A small servo motor in a robot's forearm drives a hollow shaft by a toothed belt, at 1:1. This is the pulley on the motor.

- Motor shaft: 10 mm, 30 mm long, with a 3 × 3 mm key and a flat opposite it.
- Belt: HTD 5M, 280 mm long, 9 mm wide, on centres of 75 mm. Its middle runs 17 mm from the motor's face.
- The pulley on the hollow shaft has a flange only on the side away from the motor.
- The motor goes in with its pulley fitted, through an opening 51.5 mm wide.
- Torque up to 0.9 N m, speed up to 5,180 rpm, both ways.
- The belt room is dry and closed.
- 200 a year.

At 1:1 the belt fixes the teeth: (280 - 2 × 75) / 5 = 26 on each pulley, with a tip diameter of 40.2 mm. Aluminium 6061 keeps the inertia low and is strong enough, as 0.9 N m at 20.7 mm pitch radius is only 44 N of belt pull. The blank is turned and the grooves are milled.

The toothed part is 10 mm wide for the 9 mm belt. Behind it, toward the motor, an 8 mm thick hub of 46 mm diameter does two jobs. It is the flange that the other pulley lacks on this side, and it gives room for an M4 set screw. At 46 mm it still passes the 51.5 mm opening.

A keyway takes the reversing torque. The set screw stands opposite, on the shaft's flat, and takes up the key's play.

CAD program (CadQuery, mm):

```python
"""A5 motor pulley. z runs along the motor's shaft, away from the motor, whose face is at z = -127."""

import math
import cadquery as cq

LEAD_IN = 0.5
SLIP = 0.01
KEY = 3
KEY_IN_HUB = 1.4
BELT_PITCH = 5
PITCH_LINE = 0.57
GROOVE_WIDTH, GROOVE_DEPTH, TIP_ROUND, TEETH_WIDTH = 3.2, 2.1, 0.5, 10
REAR_TEETH = 26
REAR_TIP = round(REAR_TEETH * BELT_PITCH / math.pi - 2 * PITCH_LINE, 2)
A5_BELT_FROM = -115
HUB_FROM, HUB_D, BORE_D = -123, 46, 10
SCREW_D, SCREW_AT = 4, -119


def turned_outline():
    """The closed half section of a turned piece, with a lead-in on each outside corner."""
    hub, tip, bore = HUB_D / 2, REAR_TIP / 2, BORE_D / 2
    end = A5_BELT_FROM + TEETH_WIDTH
    return [
        (hub - LEAD_IN, HUB_FROM),
        (hub, HUB_FROM + LEAD_IN),
        (hub, A5_BELT_FROM - LEAD_IN),
        (hub - LEAD_IN, A5_BELT_FROM),
        (tip, A5_BELT_FROM),
        (tip, end - LEAD_IN),
        (tip - LEAD_IN, end),
        (bore + LEAD_IN, end),
        (bore, end - LEAD_IN),
        (bore, HUB_FROM + LEAD_IN),
        (bore + LEAD_IN, HUB_FROM),
    ]


def groove_flank():
    """Half an HTD groove: where the tip's round begins, its middle, where it meets the root's arc, and the bottom."""
    root = REAR_TIP / 2 - GROOVE_DEPTH + GROOVE_WIDTH / 2
    rim = REAR_TIP / 2 - TIP_ROUND + SLIP
    apart = GROOVE_WIDTH / 2 + TIP_ROUND
    x = (rim ** 2 - apart ** 2 + root ** 2) / (2 * root)
    centre = cq.Vector(x, math.sqrt(rim ** 2 - x ** 2))
    outward = centre.normalized()
    inward = (cq.Vector(root, 0) - centre).normalized()
    directions = (outward, (outward + inward).normalized(), inward)
    points = [centre + d * TIP_ROUND for d in directions]
    return [(p.x, p.y) for p in points] + [(root - GROOVE_WIDTH / 2, 0)]


def belt_grooves():
    tip, middle, flank, bottom = groove_flank()
    other_tip, other_middle, other_flank = [(x, -y) for x, y in (tip, middle, flank)]
    groove = (
        cq.Workplane("XY", origin=(0, 0, A5_BELT_FROM))
        .moveTo(*tip)
        .threePointArc(middle, flank)
        .threePointArc(bottom, other_flank)
        .threePointArc(other_middle, other_tip)
        .lineTo(tip[0] + 1, -tip[1])
        .lineTo(tip[0] + 1, tip[1])
        .close()
        .extrude(TEETH_WIDTH)
        .val()
    )
    return (
        cq.Workplane("XY")
        .polarArray(0, 0, 360, REAR_TEETH)
        .eachpoint(lambda loc: groove.moved(loc))
    )


blank = (
    cq.Workplane("XZ")
    .polyline(turned_outline())
    .close()
    .revolve(360, (0, 0, 0), (0, 1, 0))
)

# In a hub, opposite its set screw.
keyway = (
    cq.Workplane("XY", origin=(0, 0, HUB_FROM))
    .box(BORE_D / 2 + KEY_IN_HUB, KEY, A5_BELT_FROM + TEETH_WIDTH - HUB_FROM, centered=(False, True, False))
    .translate((-BORE_D / 2 - KEY_IN_HUB, 0, 0))
)

# threads are drawn at their major diameter
set_screw = (
    cq.Workplane("YZ", origin=(HUB_D / 2, 0, SCREW_AT))
    .circle(SCREW_D / 2)
    .extrude(-((HUB_D - BORE_D) / 2 + 2))
)

result = blank.cut(belt_grooves()).cut(keyway).cut(set_screw)
```
